The steel vane of a small air motor needs a rubber covering that seals it to its chamber. Datum: shaft axis and chamber mid-plane.

Steel: the vane is 1.5 mm thick, reaches radius 9.55 and ±5.3 mm along the shaft, and has R3.5 fillets on to a Ø10 hub. The hub ends at ±6.35; Ø7 lands follow.

Chamber: Ø21.5, 13 mm between end walls, R1.5 corners. In each end wall, round the shaft, a cone at 20° to the axis narrows from Ø9.72 to Ø9.1. The first 0.7 mm beyond the wall is free; an O-ring comes next. No air may pass round the hub's ends.

The vane swings 90° to and fro, 180 times a minute, with up to 0.6 MPa on either face. Plastic walls at both ends of the swing are shaped for 0.85 mm of rubber on each face, and it lands on one of them. Drag from rest: 60 N·mm at most, greased. 0 to 60 °C; 2,000 a year.

A loose seal would need grooves in a 1.5 mm vane, so I mould nitrile straight on the primed steel and vulcanise it there. At 60 Shore A it gives easily at the lip.

The sheath is 0.85 mm thick on each face and stays 0.35 mm off the walls. Only a narrow lip touches them. Its crest is 0.25 mm wide, its flanks lean 30° from its mid-plane, and it is squeezed by 0.14 mm.

The lip covers three edges. The hub's ends would still leak, so the rubber runs on into a collar at each end, which bears on the cone for 0.2 mm, 0.09 tight, and then tapers away.

I estimate line loads of 0.42 N/mm at the lip and 0.43 at the collars. Times length and radius that makes 97 + 128 N·mm, so a friction of 0.2 gives 45 N·mm of drag. It is under the limit, but must be tested cold.

The model, in CadQuery:

```python
"""Vane seal. Nitrile baked on the vane shaft. It lies flat, with the shaft's axis along Y. Its lip runs round three edges into two collars, which shut the way round the hub's ends."""

from math import radians, tan
import cadquery as cq

EDGE = 0.2  # broken edge
CHAMBER_D, CHAMBER_H, CHAMBER_CORNER = 21.5, 13, 1.5
SHAFT_RING_D = 7
COLLAR_LAP = 0.7
SEAL_ANGLE = 20
SEAL_SLOPE = tan(radians(SEAL_ANGLE))
HUB_D, HUB_GAP = 10, 0.15  # the steel hub runs to this gap from each wall, and holds the seal between the plastic walls off the collars
LAND_D = SHAFT_RING_D
VANE_T, VANE_FILLET, VANE_CORNER = 1.5, 3.5, 0.4
VANE_GAP = 1.2  # from its steel edges to the chamber's walls
VANE_TIP, VANE_H = CHAMBER_D / 2 - VANE_GAP, CHAMBER_H - 2 * VANE_GAP
SHEATH_T, SHEATH_PLAY = 0.85, 0.35  # on each face of the vane; off the chamber's walls
SHEATH_ROOT, SHEATH_ROOT_W = 3.6, 5  # it follows the vane's fillets on to the hub
LIP_W, LIP_ANGLE, SQUEEZE = 0.25, 30, 0.14  # a narrow crest, squeezed by 10% of its rubber
COLLAR_CREST, COLLAR_BACK = 0.2, 0.6  # each collar tapers in from the hub's rim, and bears on its cone for this length, 0.09 tight
HUB_END = CHAMBER_H / 2 - HUB_GAP


def chamber_outline(root, grow):
    """The chamber's section from this radius outward, larger all round by grow."""
    reach = CHAMBER_D / 2 + grow
    return (
        cq.Sketch()
        .push([((root + reach) / 2, 0)])
        .rect(reach - root, CHAMBER_H + 2 * grow)
        .reset()
        .vertices(">X")
        .fillet(CHAMBER_CORNER + grow)
    )


def hub_and_vane(skin, height):
    """Hub and vane, with a fillet on each side of the root, under a skin of this thickness."""
    vane = cq.Workplane("XY").box(CHAMBER_D / 2, height, VANE_T + 2 * skin, centered=(False, True, True))
    return (
        cq.Workplane("XZ")
        .cylinder(height, HUB_D / 2 + skin)
        .union(vane)
        .edges("|Y")
        .edges("<X")
        .fillet(VANE_FILLET - skin)
    )


def make_vane_shaft():
    """The shaft's hub and vane in one piece. The vane looks toward +X."""
    # Vane
    envelope = cq.Workplane("XZ").cylinder(VANE_H, VANE_TIP).edges("%CIRCLE").chamfer(VANE_CORNER)
    vane = hub_and_vane(0, VANE_H).intersect(envelope)
    # Hub
    return vane.union(cq.Workplane("XZ").cylinder(2 * HUB_END, HUB_D / 2))


shaft = make_vane_shaft()
crest, end = HUB_D / 2 - (HUB_GAP + COLLAR_CREST) * SEAL_SLOPE, CHAMBER_H / 2 + COLLAR_LAP
collar = [(LAND_D / 2, HUB_END), (HUB_D / 2, HUB_END), (crest, CHAMBER_H / 2 + COLLAR_CREST), (crest - COLLAR_BACK, end), (LAND_D / 2, end)]
flank = (SQUEEZE + SHEATH_PLAY + EDGE) * tan(radians(LIP_ANGLE))

# Sheath
sheath = (
    cq.Workplane("XY")
    .placeSketch(chamber_outline(SHEATH_ROOT, -SHEATH_PLAY))
    .extrude(SHEATH_ROOT_W / 2, both=True)
    .intersect(hub_and_vane(SHEATH_T, CHAMBER_H))
)

# Lip: a crest and its two flanks
lip_outline = chamber_outline(SHEATH_ROOT, SQUEEZE)
crest_band = cq.Workplane("XY").placeSketch(lip_outline).extrude(LIP_W / 2, both=True)
side = (
    cq.Workplane("XY", origin=(0, 0, LIP_W / 2))
    .placeSketch(lip_outline)
    .extrude(flank, taper=90 - LIP_ANGLE)
)
lip = crest_band.union(side).union(side.mirror("XY"))

# Collars
ring = cq.Workplane("XY").polyline(collar).close().revolve(360, (0, 0), (0, 1))

seal = sheath.union(lip).union(ring).union(ring.mirror("XZ")).cut(shaft)

result = seal
```
